- Closes the side of a gimbal's round handle, over the power button and a micro-USB socket. It comes off for service.
- Datum: middle of its seat's floor, 18.6 mm from the handle's axis; y runs up the handle.
- Seat: 22.2 x 60.2 mm, corner radius 4.1, with an opening of 16 x 54 mm in its floor. The handle is 44.8 mm across, and the cover continues its surface.
- Power button: 5.4 mm across at y = 7.5, with a 6.6 mm flange that must stay captive.
- USB socket: centred at x = 0.2 (x runs to the right, seen from outside) and y = 21.5, its mouth 1.2 mm below the datum. The cable plug's body is up to 8.4 x 10.6 mm.
- Rubber port cap: its plug, 9 x 11.2 mm, grips the cover's opening from 0.8 to 2 mm above the datum. Its flange, 11 x 13.2 mm, lies 2 mm above the datum. A tab stands out 1.5 mm at its lower edge, and a fingernail must get under it.
- Thumb pressure, dry weather. 50,000 a year.

A curved shell with two openings and a stepped seat is a moulding; I use PC-ABS.

The outside follows the handle's 22.4 mm radius, which makes the cover 3.8 mm high in the middle and 0.9 mm along its long edges. The wall is 1.2 mm. A rim 1.8 mm wide lies on the seat and takes double-sided tape, which peels for service.

The button's hole is 5.8 mm, so the stem moves freely and the flange can't come out. The port is 8.8 x 11 mm, to pass the plug's body. With its seat and recess it is centred at x = 0.2, over the socket. At x = 0 the largest body would have no clearance on the right, and the cover's play could make it foul by 0.1 mm. At x = 0.2 it has 0.2 mm on each side, of which the play can take 0.1 mm. Round the port the shell is thickened and carries the port cap's seat at 2 mm. That recess runs 2.4 mm past the flange on the lower side, for the tab and a fingernail.

The cover has only 0.1 mm of play all round, so a gate on its edge would foul. I feed it from the hollow side and leave the sprue's stub there, level with the rim.

The model, in FreeCAD:

```python
"""Side cover. z = 0 on its rim; y is counted from the handle's base, so the brief's datum lies at y = 163."""

import FreeCAD as App
import Part
from FreeCAD import Vector
from math import radians, tan

HOUSING_D = 44.8
PAN_Z = 222.5
BUTTON_D = 5.4
SPRUE_D = 1.8
SPRUE_DRAFT = 1
SIDE_SPRUE = (0, 158)
SIDE_Z, SIDE_W = (133, 193), 22  # side cover
SIDE_FLOOR, SIDE_WALL, SIDE_RIM = -18.6, 1.2, 1.8
POWER_Z, PORT_Z, PORT = 170.5, 184.5, (8.8, 11)
PORT_SEAT, PORT_FLANGE, PORT_WALL = (0.8, 2), 1.1, 1  # the cap's plug and flange begin at these heights
NAIL_GAP = 3.5
PORT_X = 0.2  # the USB socket's middle lies this far off the cover's centre line


def oblong(xs, ys, radius, z=0):
    """A wire round a rectangle with rounded corners."""
    centres = [
        (xs[1] - radius, ys[1] - radius),
        (xs[0] + radius, ys[1] - radius),
        (xs[0] + radius, ys[0] + radius),
        (xs[1] - radius, ys[0] + radius),
    ]
    arcs = [
        Part.makeCircle(radius, Vector(x, y, z), Vector(0, 0, 1), 90 * i, 90 * (i + 1))
        for i, (x, y) in enumerate(centres)
    ]
    edges = []
    for arc, following in zip(arcs, arcs[1:] + arcs[:1]):
        edges.append(arc)
        edges.append(Part.makeLine(arc.valueAt(arc.LastParameter), following.valueAt(following.FirstParameter)))
    return Part.Wire(edges)


def span(size, centre=0):
    return centre - size / 2, centre + size / 2


SIDE_ROOF = HOUSING_D / 2 + SIDE_FLOOR - SIDE_WALL / 2  # the middle of the side cover's wall, over its rim


def side_plan(inset, shrink=0, z=0):
    """The cover's outline, moved in by the inset, then shrunk all round for the draft."""
    total = inset + shrink
    return oblong(span(SIDE_W - 2 * total), (SIDE_Z[0] + total, SIDE_Z[1] - total), max(4 - inset, 2.6) - shrink, z)


def side_block(inset, height=5, taper=1):
    return Part.makeLoft([side_plan(inset), side_plan(inset, height * tan(radians(taper)), height)], True, True)


def sprue(length):
    """Its root at z = 0, its tip toward -z."""
    return Part.makeCone(SPRUE_D / 2 - length * tan(radians(SPRUE_DRAFT)), SPRUE_D / 2, length, Vector(0, 0, -length))


def port_plan(margin=0, below=0, z=0):
    """The port's opening, grown by a margin, and further toward the power button."""
    ys = (PORT_Z - PORT[1] / 2 - margin - below, PORT_Z + PORT[1] / 2 + margin)
    return Part.Face(oblong(span(PORT[0] + 2 * margin, PORT_X), ys, 1.5 + margin, z))


def handle_skin(depth):
    """All that lies deeper than that below the handle's round surface, in the side cover's coordinates."""
    return Part.makeCylinder(HOUSING_D / 2 - depth, PAN_Z, Vector(0, 0, SIDE_FLOOR), Vector(0, 1, 0))


def side_cover_room():
    room = side_block(SIDE_RIM).common(handle_skin(SIDE_WALL))
    roof = max(room.Faces, key=lambda face: face.CenterOfMass.z)
    room = room.makeFillet(0.4, roof.Edges)
    seat = port_plan(PORT_FLANGE + PORT_WALL, NAIL_GAP - 1.2, PORT_SEAT[0])
    return room.cut(seat.extrude(Vector(0, 0, 5)))


part = side_block(0).common(handle_skin(0))
part = part.cut(side_cover_room())
part = part.fuse(sprue(SIDE_ROOF).translated(Vector(*SIDE_SPRUE, SIDE_ROOF)))
part = part.cut(port_plan().extrude(Vector(0, 0, 5)))
part = part.cut(port_plan(PORT_FLANGE + 0.1, NAIL_GAP - 1.2, PORT_SEAT[1]).extrude(Vector(0, 0, 3)))
part = part.cut(Part.makeCylinder(BUTTON_D / 2 + 0.2, 7, Vector(0, POWER_Z, -1)))

result = part.removeSplitter()
Part.show(result)
```
